Design the upright that holds a delivery robot's upper frame plate above its deck. The deck's top and the upper plate's underside are 295 mm apart; both plates are 6 mm thick and have one 6.6 mm hole on the upright's axis, the deck's countersunk from below. Assume that one upright alone may have to take 100 N sideways between the plates, with both ends held square, and 150 N along its axis, when someone leans on the robot's lamp. A latch and the cargo tub leave a room 25 mm square round the axis. Rain is kept out, but the air is damp. The robot has six of them, so 900 are needed a year.

Two plates with a single hole each call for a bar with a thread in each end. I take 20 mm square aluminium bar, which fits the 25 mm room and is simply sawn to 295 mm and tapped.

With both ends held, 100 N sideways gives 100 × 295 / 2 = 14.8 N m at each end. The flat end, 10 mm from axis to edge, turns that into about 1.5 kN in the screw, which a tightened M6 holds. The bar itself sees about 11 MPa and gives way by 0.23 mm. A thinner bar would be strong enough, but a narrower foot loads the screw more.

The M6 threads are 16 mm deep, which takes the 14 mm that a 20 mm screw has left beyond the 6 mm plate. Bare 6061 stands damp air, so the bar needs no coating.

The model, in OpenSCAD:

```openscad
// Post.

$fn = 96;

PLATE_T = 6;
DECK_Z = 352;
RING_Z = 653;
DECK_TOP = DECK_Z + PLATE_T;
POST = 20;
TAP = 6;
TAP_DRILL = 5;
TAP_RUN_OUT = 2.5;

POST_L = RING_Z - DECK_TOP;
POST_THREAD = 16;

eps = 0.01;

// Blind thread up from z = 0, with the drilled hole running on beyond it.
module tapped(size, drill, depth) {
    translate([0, 0, -eps]) {
        cylinder(d = size, h = depth + eps);
        cylinder(d = drill, h = depth + TAP_RUN_OUT + eps);
    }
}

difference() {
    translate([-POST / 2, -POST / 2, 0])
        cube([POST, POST, POST_L]);
    tapped(TAP, TAP_DRILL, POST_THREAD);
    translate([0, 0, POST_L])
        mirror([0, 0, 1])
            tapped(TAP, TAP_DRILL, POST_THREAD);
}
```
